The lever turns the push of a toggle link into grip on a hot bar. Datum: the main pin's axis; "inward" is toward the tongs' centre line, 190 mm away.

- Main pin: a hardened sleeve of 90.06 mm outside is pressed through the lever and the tong arm, whose fork is 66 mm wide.
- Lock pin, 49.9 mm: 178 outward, 5 to the rear. It passes the torque to the tong arm.
- Link pin: a bush of 70 mm outside and 60 mm length, 15 inward and 270 to the rear, between two links 62 mm apart.

The link pushes with up to 550 kN, outward and about 31° to the rear, thousands of times a week. The lever swings 15.5°. When open, its tail comes near a crosshead on the centre line: 200 mm wide from 83 to 133 mm behind the datum, narrowing to 150 mm at its front end at 58 mm, and to 100 mm at 183 mm.

Radiant heat, scale. Twelve a year.

With 550 kN at the tail, strength decides. I take 42CrMo4 plate, 60 mm thick, which fits between the links with 1 mm on each side. It is flame-cut and bored, then hardened and tempered to a yield of about 750 MPa. That also removes the hard skin left by the cut. The bores are ground last, to true up what the heat has moved.

Beside the hollow in its inner edge the shank is 192 mm wide. It sees about 72 kN m, or 195 MPa in bending and some 220 MPa with the pull added. The eyes see more, an estimated 440 MPa at worst.

The link pushes outward, so the tail's eye is set off-centre: about 60 mm of steel outside the bush, along the push, and 23 mm inside. The thin side also clears the crosshead's ram when the tongs open, and the hollow in the inner edge makes room for its head. The main eye has 60 mm of wall and the lock pin's 35 mm.

Three 8 mm holes hold the plate on the milling table.

CAD program (CadQuery, mm):

```python
"""Tong lever. x runs outward from the tongs' centre line and y to the rear; the main pin's axis, the datum, stands at (190, -1025).
The tail's eye is thickest on its outer side, where the link pushes. At the grip cylinder's full 160 bar the eyes see 310 MPa on a 250 mm bar and 440 on 50 mm; the steel yields at 750."""

from math import acos, atan2, cos, dist, pi, sin
import cadquery as cq

PRESS = 0.06
CLAMP_D = 8
MAIN_PIN = (190, -1025)
LOCK_PIN = (368, -1020)
TAIL_PIN = (175, -755)
SMALL_PIN_D = 50
LINK_PIN_D = 60
PIVOT_SLEEVE = (90, 144)
LINK_BUSH = (LINK_PIN_D, 70, 60)
LEVER_CLAMPS = [(235, -875), (290, -1060), (255, -960)]  # holes for the mill's table screws
LEVER_T = 60


def lobes(*circles):
    """The outline of a band drawn counterclockwise round circles (u, v, radius); a corner has radius 0, a hollow a negative one."""
    def on(circle, angle):
        return (circle[0] + circle[2] * cos(angle), circle[1] + circle[2] * sin(angle))

    pairs = list(zip(circles, [*circles[1:], circles[0]]))
    normals = [atan2(b[1] - a[1], b[0] - a[0]) - acos((a[2] - b[2]) / dist(a[:2], b[:2])) for a, b in pairs]
    outline = cq.Workplane("XY").moveTo(*on(circles[0], normals[-1]))
    for k, (a, b) in enumerate(pairs):
        if a[2]:
            turn = (normals[k] - normals[k - 1]) % (2 * pi) - (2 * pi if a[2] < 0 else 0)
            outline = outline.threePointArc(on(a, normals[k - 1] + turn / 2), on(a, normals[k]))
        outline = outline.lineTo(*on(b, normals[k]))
    return outline.close()


lever = lobes(
    (*MAIN_PIN, 105), (*LOCK_PIN, 60), (520, -795, -200), (TAIL_PIN[0] + 20, TAIL_PIN[1], 78), (32, -870, -110)
).extrude(LEVER_T)
for points, diameter in (
    ([MAIN_PIN], PIVOT_SLEEVE[0]),
    ([LOCK_PIN], SMALL_PIN_D),
    ([TAIL_PIN], LINK_BUSH[1] - PRESS),
    (LEVER_CLAMPS, CLAMP_D),
):
    lever = lever.faces(">Z").workplane(origin=(0, 0, 0)).pushPoints(points).hole(diameter)

result = lever
```
